- End wheel of a rubber track; it guides the track and carries weight.
- Its axle lies 94 mm above ground, and the track under it is 24 mm thick.
- The track's two rows of guide teeth are 40 mm wide overall at the root, 34 mm at the tips, and 22 mm high. They must pass through the wheel's middle.
- The wheel turns between two cheeks 80 mm apart, on a fixed 20 mm axle.
- Bearings: two sealed 6204 (20 × 47 × 14), held by DIN 472 circlips 47 × 1.75. A spacer 28 mm in diameter and 34 mm long stands between their inner rings.
- Load: 1.8 kN plus the track's tension.
- Wet grit all day.
- 1,600 a year, for a low-cost machine.

The axle's height less the track gives a 140 mm wheel. Turned from solid at 72 mm width, it would start as 8.7 kg of steel. At 1,600 a year a foundry pattern costs less, so the wheel is sand cast in grey iron, and treads, faces and bore are turned.

It is a spool with two treads 13 mm wide. The groove between them is 46 mm wide at the rim, 3 mm clear of the teeth on each side, and its flanks have 8° of draft to leave the sand. The 72 mm width leaves 4 mm to each cheek.

Each side is dished by only 5 mm. The mould parts along the axle, so that the groove draws; the dishes can't draw that way, and a core forms each. The web behind is about 9 mm at the rim and thickens toward the hub, so the hub can feed the rim as it freezes.

Both bearings press against a 40 mm shoulder bore, with a circlip outside. The seats are 46.98 mm, tight because the outer rings turn with the wheel.

CAD program (FreeCAD, mm):

```python
"""Idler."""

import math
import FreeCAD as App
import Part
from FreeCAD import Vector

LEAD_IN = 0.5
IDLER_D = 140
BEARING_D = 47
BEARING_W = 14
BEARING_SEAT_D = BEARING_D - 0.02  # N7, as the outer ring turns under the load
CIRCLIP_GROOVE_D = 49.5
CIRCLIP_GROOVE_W = 1.85
CIRCLIP_LAND = 3.15
WHEEL_HUB_D, WHEEL_HUB_L, WHEEL_GROOVE_W, WHEEL_RIM_T, WHEEL_DISH, WHEEL_DRAFT, WHEEL_FILLET = 62, 72, 46, 6, 5, 8, 4  # the web behind the dish feeds the rim as it freezes
BEARING_SPAN = WHEEL_HUB_L - 2 * (CIRCLIP_LAND + CIRCLIP_GROOVE_W)
WHEEL_SHOULDER_D = 40  # both outer rings are pressed home against it


def contour(points):
    """A face in the XZ plane through corners (u, v) and rounded corners (u, v, radius)."""
    corners = [Vector(p[0], 0, p[1]) for p in points]
    starts, ends, arcs = [], [], []
    for k, here in enumerate(corners):
        if len(points[k]) == 2:
            starts.append(here)
            ends.append(here)
            continue
        radius = points[k][2]
        back = (corners[k - 1] - here).normalize()
        ahead = (corners[(k + 1) % len(corners)] - here).normalize()
        half_angle = back.getAngle(ahead) / 2
        setback = radius / math.tan(half_angle)
        start, end = here + back * setback, here + ahead * setback
        middle = here + (back + ahead).normalize() * (radius / math.sin(half_angle) - radius)
        starts.append(start)
        ends.append(end)
        arcs.append((k, Part.Arc(start, middle, end).toShape()))
    arcs = dict(arcs)
    edges = []
    for k in range(len(corners)):
        if k in arcs:
            edges.append(arcs[k])
        edges.append(Part.LineSegment(ends[k], starts[(k + 1) % len(corners)]).toShape())
    return Part.Face(Part.Wire(edges))


def turned(profile):
    """A (radius, z) profile, turned about z."""
    return contour(profile).revolve(Vector(0, 0, 0), Vector(0, 0, 1), 360)


def wheel_faces(d):
    """Half of the section: the drafted groove for the guide teeth, and the dish from rim to hub."""
    r, hub, end, groove = d / 2, WHEEL_HUB_D / 2, WHEEL_HUB_L / 2, WHEEL_GROOVE_W / 2
    flank = [(hub, groove - (r - hub) * math.tan(math.radians(WHEEL_DRAFT)), WHEEL_FILLET), (r, groove)]
    dish = [(r - WHEEL_RIM_T, end), (r - WHEEL_RIM_T - 3, end - WHEEL_DISH, WHEEL_FILLET), (hub + 3, end - WHEEL_DISH, WHEEL_FILLET), (hub, end)]
    return flank, dish


d = IDLER_D

end, bore, groove, seat = WHEEL_HUB_L / 2, BEARING_SEAT_D / 2, CIRCLIP_GROOVE_D / 2, BEARING_SPAN / 2
flank, dish = wheel_faces(d)
half = [*flank, (d / 2, end - 1), (d / 2 - 1, end), *dish, (bore + LEAD_IN, end), (bore, end - LEAD_IN),
        (bore, seat + CIRCLIP_GROOVE_W), (groove, seat + CIRCLIP_GROOVE_W), (groove, seat), (bore, seat), (bore, seat - BEARING_W), (WHEEL_SHOULDER_D / 2, seat - BEARING_W)]

result = turned(half + [(p[0], -p[1], *p[2:]) for p in half[::-1]])
Part.show(result)
```
